We need the top of a welded pedestal that carries a palletizing robot. Measure from the robot's turning axis, which is the pedestal's centre.

Below it stands a frame of 80 mm square tubes, their centre lines 412 mm from the axis on all four sides. Above it the robot rests on four feet, each 200 × 96 mm, centred on the diagonals. Eight M20 bolts hold them, on an 800 mm circle, 7.5° to each side of each diagonal. Two locating pins with 12 mm shanks stand on the same circle at 45° and 225°. The four foot areas must be flat within 0.2 mm together.

A round cover 640 mm across under the robot must come out downwards. The robot tilts with up to 31 kN m, in any direction. Indoor use; 1,000 a year.

The tilt is worst along a diagonal, where two feet 794 mm apart take it all: 31 / 0.794 = 39 kN, or 19.5 kN a bolt. Each bolt stands 55 mm inside the nearest tube. Spread over a 110 mm strip, 23 mm of steel works to about 110 MPa. At 15 mm it would be 260, over the yield of S235.

So the piece is cut by laser from 25 mm plate, and 2 mm are milled off in four round seats of 214 mm after welding, because welding pulls the plate out of flat. The bolt holes (22 mm) and the reamed pin holes are made in that same state, so they are true to the seats.

The plate is 920 mm square, which leaves an 8 mm ledge outside the tubes for the weld. The 660 mm opening lets the cover pass with 10 mm all round. Its edge and the outline are broken by 0.5 mm, since hands reach in there. But the seats run out into the opening, and their milling takes the break off its upper edge over about 150 mm at each foot. So after milling a 45° cutter runs once round that edge, at one height: it breaks the edge by 0.5 mm at the seats, and by 2.5 mm between them, where the plate stands 2 mm higher. A file blunts the eight short corners where the seats' walls meet the opening.

CAD program (build123d, mm):

```python
"""Pedestal top."""

import math
from collections import namedtuple
from functools import cache
from build123d import *

TOOLING_D = 9  # holes by which the plate is screwed to the machine's table
LEAD = 1  # lead-in of bores and shaft ends
EDGE_BREAK = 0.5
CLEAR = {3: 3.4, 4: 4.5, 5: 5.5, 6: 6.6, 8: 9, 10: 11, 12: 13.5, 16: 17.5, 20: 22}


def ring_of(d, angles, z=0):
    """Places on a circle: at the angles given, or so many evenly."""
    angles = [360 * k / angles for k in range(angles)] if isinstance(angles, int) else angles
    return [Rot(0, 0, a) * Pos(d / 2, 0, z) for a in angles]


def within(frames, places):
    """Each place in each frame."""
    return [frame * place for frame in (frames if isinstance(frames, (list, tuple)) else [frames]) for place in places]


def belt(*wheels):
    """The outline that a belt takes anticlockwise round circles (x, y, r); a negative r is a hollow."""
    if len(wheels) == 1:
        return Pos(*wheels[0][:2]) * Face(Wire.make_circle(wheels[0][2]))
    normals = []
    for (x0, y0, r0), (x1, y1, r1) in zip(wheels, wheels[1:] + wheels[:1]):
        normals.append(math.atan2(y1 - y0, x1 - x0) - math.acos((r0 - r1) / math.hypot(x1 - x0, y1 - y0)))
    on = lambda wheel, a: Vector(wheel[0] + wheel[2] * math.cos(a), wheel[1] + wheel[2] * math.sin(a))
    edges = []
    for k, wheel in enumerate(wheels):
        a, b = normals[k - 1], normals[k]
        wrap = (b - a) % math.tau if wheel[2] > 0 else -((a - b) % math.tau)
        edges += [Edge.make_three_point_arc(on(wheel, a), on(wheel, a + wrap / 2), on(wheel, b)), Edge.make_line(on(wheel, b), on(wheels[(k + 1) % len(wheels)], b))]
    return Face(Wire(edges))


def oblong(x0, x1, y0, y1, r):
    return belt((x0 + r, y0 + r, r), (x1 - r, y0 + r, r), (x1 - r, y1 - r, r), (x0 + r, y1 - r, r))


@cache
def spun(*corners):
    """A solid of revolution about z through corners (r, z) or (r, z, fillet)."""
    with BuildPart() as solid:
        with BuildSketch(Plane.XZ) as half:
            add(Face(Wire.make_polygon([c[:2] for c in corners])))
            for r, z, radius in (c for c in corners if len(c) == 3):
                fillet(half.vertices().sort_by_distance((r, z))[0], radius)
        revolve(axis=Axis.Z)
    return solid.part


Drill = namedtuple("Drill", "place d depth tap thread pitch sink ream", defaults=(0, 0, 0, 0, False))
Seat = namedtuple("Seat", "place d depth cored fit island lead", defaults=(0, False, 0, False))


def drilled(places, d, depth, ream=False):
    return [Drill(p, d, depth, ream=ream) for p in places]


def cut_holes(holes):
    tools = []
    for h in holes:
        r, wide = h.d / 2, (h.tap or h.d) / 2
        thread = [(r, -h.thread), (wide, -h.thread)] if h.tap else []
        mouth = [(wide, wide - h.sink / 2), (h.sink / 2 + 2, 2)] if h.sink else [(wide, 2)]
        tools.append(h.place * spun((0, -h.depth - 0.6 * r), (r, -h.depth), *thread, *mouth, (0, 2)))
    if tools:
        add(tools, mode=Mode.SUBTRACT)


def cut_seats(seats):
    tools = []
    for s in seats:
        r, top = s.d / 2, s.depth + 0.5
        mouth = [(r, s.depth - LEAD), (r + LEAD + 0.5, top)] if s.fit or s.lead else [(r, top)]
        tools.append(s.place * spun((s.island / 2, 0), (r, 0), *mouth, (s.island / 2, top)))
    if tools:
        add(tools, mode=Mode.SUBTRACT)


Plate = namedtuple("Plate", "outline t windows holes seats", defaults=((), (), ()))


def open_windows(piece):
    """The windows of a plate that a finger enters."""
    return [window for window in piece.windows if window.bounding_box().size.X > 20]


BASE_CIRCLE, BASE_CORNERS, BASE_PAIR = 800, (45, 135, 225, 315), 7.5
BASE_BOLTS = ring_of(BASE_CIRCLE, [c + a for c in BASE_CORNERS for a in (-BASE_PAIR, BASE_PAIR)])
HATCH_D = 640
GUIDE_PIN_SHANK = 12
GUIDE_PINS = ring_of(BASE_CIRCLE, BASE_CORNERS[::2])
FEET = ring_of(BASE_CIRCLE - 6, BASE_CORNERS)
TOP_SIDE = 920
TOP_UNDER, TOP_SKIM = 23, 2  # the seats of the robot's feet are milled after welding, flat within 0.2
TOP_SEATS, TOP_TOOLING = Pos(0, 0, TOP_UNDER), drilled(ring_of(HATCH_D + 64, 4, TOP_UNDER + TOP_SKIM), TOOLING_D, TOP_UNDER + TOP_SKIM)
PEDESTAL_TOP = Plate(oblong(-TOP_SIDE / 2, TOP_SIDE / 2, -TOP_SIDE / 2, TOP_SIDE / 2, 10), TOP_UNDER + TOP_SKIM, [belt((0, 0, HATCH_D / 2 + 10))],
                     [*TOP_TOOLING, *drilled(within(TOP_SEATS, BASE_BOLTS), CLEAR[20], TOP_UNDER), *drilled(within(TOP_SEATS, GUIDE_PINS), GUIDE_PIN_SHANK, TOP_UNDER + 2, ream=True)],
                     [Seat(place, 214, TOP_SKIM) for place in within(TOP_SEATS, FEET)])
piece = PEDESTAL_TOP
edge = EDGE_BREAK

with BuildPart() as plate:
    with BuildSketch():
        add(piece.outline)
        for window in piece.windows:
            add(window, mode=Mode.SUBTRACT)
    extrude(amount=piece.t)
    if edge:
        rims = [wire for face in plate.faces().filter_by(Plane.XY) for wire in face.wires().sort_by(SortBy.LENGTH)[-1 - len(open_windows(piece)):]]
        chamfer([e for wire in rims for e in wire.edges()], edge)
    cut_seats(piece.seats)
    # The seats run out into the opening, so its upper edge is broken again after milling, from their level
    r, low = HATCH_D / 2 + 10, TOP_UNDER - edge
    add(spun((r - 5, low - 5), (r + 5, low + 5), (r - 5, low + 5)), mode=Mode.SUBTRACT)
    cut_holes(piece.holes)

result = plate.part
```
